Design the grip and shank of a door lever for homes, in a range with a bird theme; 20,000 a year. Datum: turning axis, door face. The grip points right.

**Shank:** it runs in a 16.1 mm bush whose 20.6 mm front face is 13.8 mm from the door, and ends clear of the door. A stop cam, 3.2 to 5.7 mm from the door, stops it through two tabs, 3.8 mm wide, above and below the axis, from 4.3 mm radius outward, their inner corners rounded to 0.5 mm: 15 Nm. A wave washer squeezed to 0.5 mm lies on the cam's door side and needs a backing. A spring tang, 1.3 mm thick, enters from above to 4.3 mm from the axis, 5.85 to 8.35 mm from the door.

**Spindle:** 8 mm square, at least 20 mm held in any door, 30 Nm, no rattle. It can sit up to 11 mm short of full depth.

**Grip:** projection up to 70 mm, reach up to 145 mm, 35 mm of hand room, 500 N pull. Gold even where worn, no sharp points.

Solid brass CW617N is gold right through. Hot forging, lying flat, shapes the grip as a wing of three feathers, with tips 129, 124.5 and 113 mm from the axis and rounded over their last 4 mm. It projects 63.5 mm and leaves about 39 mm for the hand.

The shank is turned to 16 mm and ends 0.5 mm off the door. A 15.2 mm groove takes a DIN 471 circlip, which backs the washer. The 4 mm slots for the tabs are upright, so the groove stays whole on the grip's side, where the pull loads it. At 15 Nm each flank bears 1,190 N on 2.95 x 2.5 mm, 161 MPa, which needs a test. A 1.5 mm slit takes the tang.

The broached socket is 8.15 mm square and ends 33 mm from the door, so a spindle 11 mm short still has 21.5 mm. An 8.5 mm pilot runs deeper for chips. An M5 grub screw from below, 19 mm from the door, clamps the spindle.

The part in CadQuery (millimetres):

```python
"""Lever."""

from math import cos, dist, pi, radians, sin, sqrt, tanh
import cadquery as cq

PLATE_T = 12
CHAMFER = 0.3
HUB_Z = PLATE_T + 1
WELL_Z = 8.5
LAND_Z = 5.7
FLANGE_D, FLANGE_T = 20.6, 0.8
CAM_T = 2.5
WASHER_H = 0.5
CLIP_T = 1
CAM_Z = LAND_Z - CAM_T
CLIP_Z = CAM_Z - WASHER_H - CLIP_T
SHOULDER_Z = HUB_Z + FLANGE_T
SHANK_D, ROOT_R = 16, 0.4
GROOVE_D, GROOVE_W, GROOVE_Z = 15.2, 1.1, CLIP_Z  # for a DIN 471 circlip
SHANK_END = GROOVE_Z - 1.2  # ends inside the plate, 0.5 off the door
SLOT_W, SLOT_Z = 4, LAND_Z + 0.2  # for the cam's tabs; upright, so that the groove is whole where a pull on the grip loads it
SLIT_W, SAW_D = 1.5, 32  # sawn into the floor of the upper slot, for the spring's tang
SOCKET, SOCKET_Z = 8.15, 33  # for an 8 mm square spindle
SLIT_Y, SLIT_Z = (SHANK_D + SOCKET) / 4, WELL_Z + 0.1  # deepest point of the slit
PILOT_D, PILOT_Z, PILOT_POINT = 8.5, 41, 1.5  # chip room under the socket
GRUB_D = 5
GRUB_Z = 19
WAVE_X, WAVE_Z = (-30, 130), (36, 60)
WAVE = [(11.5, 0), (4.5, 0), (-0.5, 0), (-3.5, 0), (-3.5, -1), (0, -2), (4, -2.5), (6, -2.5), (6, -3.5), (4, -5), (0, -7)]
FRONT_FEATHER = [(-23, 55, 5, 4), (-11, 55.5, 10, 8), (9, 56, 13, 11), (32, 55.5, 15, 13), (56, 55, 17, 13.5),
                 (80, 55.5, 16, 12), (101, 56.5, 13, 9), (118, 57.5, 9, 6.5), (129, 58, 5, 4.5)]
MIDDLE_FEATHER = [(56, 52, 6, 5), (76, 51, 11, 7.5), (97, 50.5, 12, 9), (114, 51, 10, 6.5), (124.5, 51.5, 6, 5)]
REAR_FEATHER = [(0, -4, 22, 22), (0, 9, 21.5, 21.5), (0, 20, 20, 20), (0, 32, 18.5, 18), (4.5, 47.5, 18, 15.5),
                (24, 50, 16, 14), (47, 48, 15, 12.5), (72, 46, 13, 10.5), (96, 44.5, 11, 8.5), (113, 44, 7, 6.5)]
TIP_L, BLEND_R = 4, 2  # a feather rounds off over TIP_L, and is blended into its neighbour


def faired(rows, t):
    """The row at t, from 0 to 1, on the cubic B-spline that the rows control."""
    before, after = ([2 * a - b for a, b in zip(*pair)] for pair in (rows[:2], rows[:-3:-1]))
    k = min(max(int(t * (len(rows) - 1)), 0), len(rows) - 2)
    u = t * (len(rows) - 1) - k
    weights = ((1 - u) ** 3, 3 * u**3 - 6 * u**2 + 4, -3 * u**3 + 3 * u**2 + 3 * u + 1, u**3)
    return [sum(w * v for w, v in zip(weights, column)) / 6 for column in zip(*[before, *rows, after][k:k + 4])]


def wave(x, z):
    """Height of the wing's middle surface, which is level through the neck."""
    front, rear = faired(WAVE, (x - WAVE_X[0]) / (WAVE_X[1] - WAVE_X[0]))
    t = min(max((z - WAVE_Z[0]) / (WAVE_Z[1] - WAVE_Z[0]), 0), 1)
    return rear + (front - rear) * t * t * (3 - 2 * t)


def oval(centre, across, half_thickness, seam):
    """An upright oval that rides on the wave. across is half its width; it closes at the angle seam from the bottom."""
    def at(angle):
        p = centre + across * sin(radians(seam + angle))
        return cq.Vector(p.x, wave(p.x, p.z) - half_thickness * cos(radians(seam + angle)), p.z)

    angles = list(range(0, 361, 20))
    edge = cq.Edge.makeSpline([at(angle) for angle in angles], tangents=[at(0.5) - at(-0.5)] * 2,
                              parameters=angles, scale=False)
    return cq.Wire.assembleEdges([edge])


def feather(rows, tips, seam, stations=32):
    """A loft of ovals square to the rows' path, closer toward the ends; tips are the rows at which it rounds off."""
    sections = []
    for i in range(stations):
        t = (1 - cos(pi * (i + 0.3) / (stations - 0.4))) / 2
        x, z, width, thickness = faired(rows, t)
        next_x, next_z, *_ = faired(rows, t + 0.001)
        across = cq.Vector(z - next_z, 0, next_x - x).normalized()
        half = sqrt(tanh(min(dist((x, z), rows[tip][:2]) for tip in tips) / TIP_L)) / 2
        sections.append(oval(cq.Vector(x, 0, z), across * (half * width), half * thickness, seam))
    return cq.Workplane(obj=cq.Solid.makeLoft(sections))


def blend(body, other):
    """Both bodies in one, with a fillet along the line where they meet."""
    old_edges = cq.Compound.makeCompound(body.edges().vals() + other.edges().vals())

    def is_new(edge):
        middle = cq.Vertex.makeVertex(*edge.positionAt(0.5).toTuple())
        return middle.distance(old_edges) > 0.01

    return body.union(other).edges().filter(is_new).fillet(BLEND_R)


def wing():
    """Grip and neck; the neck runs on toward the door, and the shank is cut from it."""
    body = feather(FRONT_FEATHER, tips=[0, -1], seam=50)
    body = blend(body, feather(MIDDLE_FEATHER, tips=[0, -1], seam=50, stations=20))
    return blend(body, feather(REAR_FEATHER, tips=[-1], seam=-40))


r, outside, start = SHANK_D / 2, REAR_FEATHER[0][2], REAR_FEATHER[0][1]

# Shoulder, shank and circlip groove
turned = (
    cq.Workplane("XZ")
    .moveTo(0, start)
    .lineTo(outside, start)
    .lineTo(outside, SHOULDER_Z + outside - FLANGE_D / 2)
    .lineTo(FLANGE_D / 2, SHOULDER_Z)
    .lineTo(r + ROOT_R, SHOULDER_Z)
    .tangentArcPoint((r, SHOULDER_Z - ROOT_R), relative=False)
    .lineTo(r, GROOVE_Z + GROOVE_W)
    .lineTo(GROOVE_D / 2, GROOVE_Z + GROOVE_W)
    .lineTo(GROOVE_D / 2, GROOVE_Z)
    .lineTo(r, GROOVE_Z)
    .lineTo(r, SHANK_END + CHAMFER)
    .lineTo(r - CHAMFER, SHANK_END)
    .lineTo(0, SHANK_END)
    .close()
    .revolve(360, (0, 0, 0), (0, 1, 0))
)

# Pilot hole with its drill point, square socket, slots, slit and the grub screw's thread
pilot = (
    cq.Workplane("XZ")
    .polyline([(0, SHANK_END), (PILOT_D / 2, SHANK_END), (PILOT_D / 2, PILOT_Z), (0, PILOT_Z + PILOT_POINT)])
    .close()
    .revolve(360, (0, 0, 0), (0, 1, 0))
)
socket = cq.Workplane("XY", origin=(0, 0, SHANK_END)).rect(SOCKET, SOCKET).extrude(SOCKET_Z - SHANK_END)
slots = cq.Workplane("XY", origin=(0, 0, SHANK_END)).rect(SLOT_W, 2 * SHANK_D).extrude(SLOT_Z - SHANK_END)
slit = cq.Workplane("YZ").center(SLIT_Y, SLIT_Z - SAW_D / 2).circle(SAW_D / 2).extrude(SLIT_W / 2, both=True)
grub = cq.Workplane("XZ").center(0, GRUB_Z).circle(GRUB_D / 2).extrude(outside)

lever = wing().cut(turned).cut(pilot).cut(socket).cut(slots).cut(slit).cut(grub)

result = lever
```
